Keep cardboard dust out of a robot joint, between its cast housing and a plastic cap that comes off for service. The housing's rim is flat, 13 mm wide and tilted by 10° about the y axis. Seen along the joint's axis, which is the datum, its outer edge is an arc of 96.5 mm radius that runs to 100° on each side of +x. From there straight edges lead through corners at (−74.7, ±84.8) and (−122.7, ±40.1) mm, rounded to 18 mm, and meet at (−124.1, 0) mm. Four M4 screws pass parallel to the axis at (57.5, ±68.6) and (−71.3, ±78.0) mm. The cap is meant to close to 1.2 mm above the rim, and plastic must not be overstressed by the screws. Two joints per machine make 200 pieces a year.

A flat gasket suits a flat rim and needs no groove in the casting. I take 1.5 mm sheet of soft closed-cell NBR sponge: closed to 1.2 mm it is squeezed by a fifth, enough to seal against dust. The cap stands on it only with its 3 mm wall and a boss round each screw, about 2,200 of the gasket's 7,800 mm². Solid sheet would still overstress the cap: at about 1 MPa it pushes back with 2.2 kN, or 550 N a screw, and each 7 mm head would press on the plastic round its 4.5 mm hole with 24 MPa. PC-ABS yields at about 50, but for years it should bear no more than about a quarter of that, 12 MPa. The sponge needs about 0.05 MPa: 110 N in all, 28 N a screw and 1.2 MPa under its head. Nothing but the screws sets the 1.2 mm: each is turned a little under half a turn (0.3 mm at 0.7 mm pitch) after the cap touches the gasket, and I ask for a nylon patch on its thread, since so light a pull doesn't lock it. NBR also stands up to traces of gear grease.

The rim is tilted, so its true shape is longer than the view along the axis. The outline is stretched by 1 / cos 10° = 1.015 along x, and the screw holes move with it, to 58.4 and −72.4 mm.

The outer edge stays 0.5 mm inside the rim's, so squeezed sponge, which hardly spreads, doesn't show, and the inner edge follows the rim's. The four holes are 4.8 mm, and the screws alone locate the gasket. At least 3 mm of rubber remains on each side of them.

Cutting from sheet with a plotter's knife needs no die, which suits 200 a year. A laser would free acid fumes from the PVC in most NBR sponge.

CAD program (CadQuery, mm):

```python
"""Large cap gasket."""

import math
import cadquery as cq

CLEAR = {3: 3.4, 4: 4.5, 5: 5.5, 6: 6.6, 8: 9, 10: 11, 12: 13.5, 16: 17.5}
GASKET_T = 1.5  # soft closed-cell NBR sponge: solid sheet would overstress the cap
BARREL_STEP, RIM_SLOPE, SIDE_ANGLE, FACET_ANGLE, DRAFT = 1.5, 10, 100, 133, 2
CAP_SCREW_ANGLE = 50
GASKET_BACK = 0.5

d, facet, back, corner = 190, 113, 124, 18
cap_m, rim = 4, 13
barrel = d / 2 + BARREL_STEP


def sin(a):
    return math.sin(math.radians(a))


def cos(a):
    return math.cos(math.radians(a))


def bulge_corners(inset):
    """Where side, facet and back of the bulge meet, on +y."""
    faces = [(SIDE_ANGLE, barrel - inset), (FACET_ANGLE, facet - inset), (180 - DRAFT, back - inset)]
    return [((p * sin(b) - q * sin(a)) / sin(b - a), (q * cos(a) - p * cos(b)) / sin(b - a)) for (a, p), (b, q) in zip(faces, faces[1:])]


def housing_outline(inset, height, stretch=1):
    """Barrel and faceted bulge; stretched along x, it fits the slanted rim."""
    r = barrel - inset
    points = [(r, 0), (r * cos(SIDE_ANGLE), r * sin(SIDE_ANGLE)), *bulge_corners(inset), (-(back - inset) / cos(DRAFT), 0)]
    nose, side, a, b, tail = [(x * stretch, y) for x, y in points]
    return (
        cq.Workplane("XY")
        .moveTo(side[0], -side[1])
        .threePointArc(nose, side)
        .lineTo(*a)
        .lineTo(*b)
        .lineTo(*tail)
        .lineTo(b[0], -b[1])
        .lineTo(a[0], -a[1])
        .close()
        .extrude(height)
        .edges("|Z")
        .filter(lambda e: e.Center().x < side[0] - 1 and abs(e.Center().y) > 1)
        .fillet(max(corner - inset, 3))
    )


def cap_screws():
    """Four points on the middle of the rim."""
    inset = rim / 2 + 0.5
    r, bend = barrel - inset, bulge_corners(inset + 0.3)[0]
    return [(round(x, 1), round(side * y, 1)) for x, y in ((r * cos(CAP_SCREW_ANGLE), r * sin(CAP_SCREW_ANGLE)), bend) for side in (1, -1)]


stretch = 1 / cos(RIM_SLOPE)
holes = (
    cq.Workplane("XY")
    .pushPoints([(x * stretch, y) for x, y in cap_screws()])
    .circle(CLEAR[cap_m] / 2 + 0.15)
    .extrude(GASKET_T)
)

result = (
    housing_outline(GASKET_BACK, GASKET_T, stretch)
    .cut(housing_outline(rim, GASKET_T, stretch))
    .cut(holes)
)
```
